One side plate of a robot's wheel gearbox has to locate an axle, a layshaft and a motor, and stand on a base plate 52 mm below the axle. From the axle, with x along the robot and y up, a 55 × 13 mm bearing sits at (0, 0) and a 28 × 8 mm one at (-81, 0), both flush with the gear side; the motor at (-156, 0), on the other side, has a 35 mm pilot, a 33 mm pinion that must pass through, and four M5 threads 25 mm from its centre along x and y, while a 123 mm gear on the layshaft runs 1 mm off the plate. Pillars with 12 mm spigots and M8 screws stand at (-187, -38), (-187, 27) and (83, -38), M8 screws come up through the base at x = -160, -45 and 50, the axle bearing carries about 1 kN, and one plate is made yearly.

Bearing width sets the thickness: 13 mm of seat and a 2 mm shoulder make 15 mm. The same 15 mm takes M8 threads in the lower edge with 3.5 mm of metal on each side. I cut the outline by laser from 6061-T6, then bore the seats on the mill, where their spacing can be held.

The seats open toward the gears, so both shafts slide in with their bearings on. Pressure in the large seat is only 1,000 / (55 × 13) = 1.4 MPa. At least 12 mm of metal surrounds it, and the upper corner beyond the axle, which carries nothing, is cut away.

A 35 mm through hole centres the motor and lets its pinion pass, so the motor comes off with the gears in place. The fourth motor thread lies behind the large gear, so I use three. Their heads sink into 5.5 mm counterbores.

Spigot pockets 3.5 mm deep line the plate up with its partner.

CAD program (CadQuery, mm):

```python
"""Left inner cheek."""

import cadquery as cq

FRAME_Z = 15
TUBE = 25
BASE_T = 8
BASE_Z = FRAME_Z + TUBE
FLOOR = BASE_Z + BASE_T
WHEEL_D = 200
AXLE_Z = WHEEL_D / 2
MODULE = 1.5
AXLE_TEETH = 90
LAY_PINION_TEETH = 18
LAY_TEETH = 80
MOTOR_TEETH = 20
LAY_X = -MODULE * (AXLE_TEETH + LAY_PINION_TEETH) / 2
DRIVE_X = LAY_X - MODULE * (LAY_TEETH + MOTOR_TEETH) / 2
CHEEK_T = 15
AXLE_BEARING, LAY_BEARING = (30, 55, 13), (12, 28, 8)  # 6006 and 6001: bore, outside, width
DRIVE_PILOT_D = 35
DRIVE_BOLT_R = 25
DRIVE_COUNTERBORE = (10, 5.5)
CHEEK_FOOT = FLOOR - AXLE_Z
CHEEK = [(-200, CHEEK_FOOT, 0), (96, CHEEK_FOOT, 0), (96, -24, 10), (24, 40, 30), (-200, 40, 10)]  # a third number rounds that corner
CHEEK_PILLARS, CHEEK_SCREW_XS, CHEEK_THREAD = [(-187, -38), (-187, 27), (83, -38)], (-160, -45, 50), 15
SPIGOT_D = 12
SPIGOT_H = 3
PITCH = {3: 0.5, 4: 0.7, 5: 0.8, 6: 1, 8: 1.25, 10: 1.5, 12: 1.75}


def tapped(workplane, points, d, depth):
    """Cutters for blind tapped holes, drilled three pitches deeper."""
    thread = workplane.pushPoints(points).circle(d / 2).extrude(-depth)
    drill = workplane.pushPoints(points).circle(round(d - PITCH[d] + 0.01, 1) / 2).extrude(-(depth + 3 * PITCH[d]))
    return thread.union(drill)


CHEEK_SEATS = [(0, AXLE_BEARING[1] + 0.02, AXLE_BEARING[2], 48), (LAY_X, LAY_BEARING[1] + 0.01, LAY_BEARING[2], 24)]  # x, H7 seat up to a shoulder, its depth, the hole behind it
DRIVE_BOLTS = [(DRIVE_X, DRIVE_BOLT_R), (DRIVE_X - DRIVE_BOLT_R, 0), (DRIVE_X, -DRIVE_BOLT_R)]  # the three that the lay gear leaves free

part = cq.Workplane("XY").polyline([p[:2] for p in CHEEK]).close().extrude(-CHEEK_T)

# bearing seats, with a lead-in chamfer
for x, d, depth, hole in CHEEK_SEATS:
    part = (
        part.faces(">Z")
        .workplane(origin=(0, 0, 0))
        .pushPoints([(x, 0)])
        .cboreHole(hole, d, depth)
    )
part = part.faces(">Z").edges("%CIRCLE").chamfer(0.5)

# rounded corners
for x, y, radius in CHEEK:
    if radius:
        part = part.edges("|Z").edges(cq.selectors.NearestToPointSelector((x, y, -CHEEK_T / 2))).fillet(radius)

# pillar spigots, drive pilot and drive bolts
part = (
    part.faces(">Z")
    .workplane(origin=(0, 0, 0))
    .pushPoints(CHEEK_PILLARS)
    .cboreHole(8, SPIGOT_D, SPIGOT_H + 0.5)
    .pushPoints([(DRIVE_X, 0)])
    .hole(DRIVE_PILOT_D)
    .pushPoints(DRIVE_BOLTS)
    .cboreHole(5.5, DRIVE_COUNTERBORE[0], DRIVE_COUNTERBORE[1])
)

# screws up into the foot
foot = cq.Workplane("XZ", origin=(0, CHEEK_FOOT, -CHEEK_T / 2))
part = part.cut(tapped(foot, [(x, 0) for x in CHEEK_SCREW_XS], 8, CHEEK_THREAD))

result = part
```
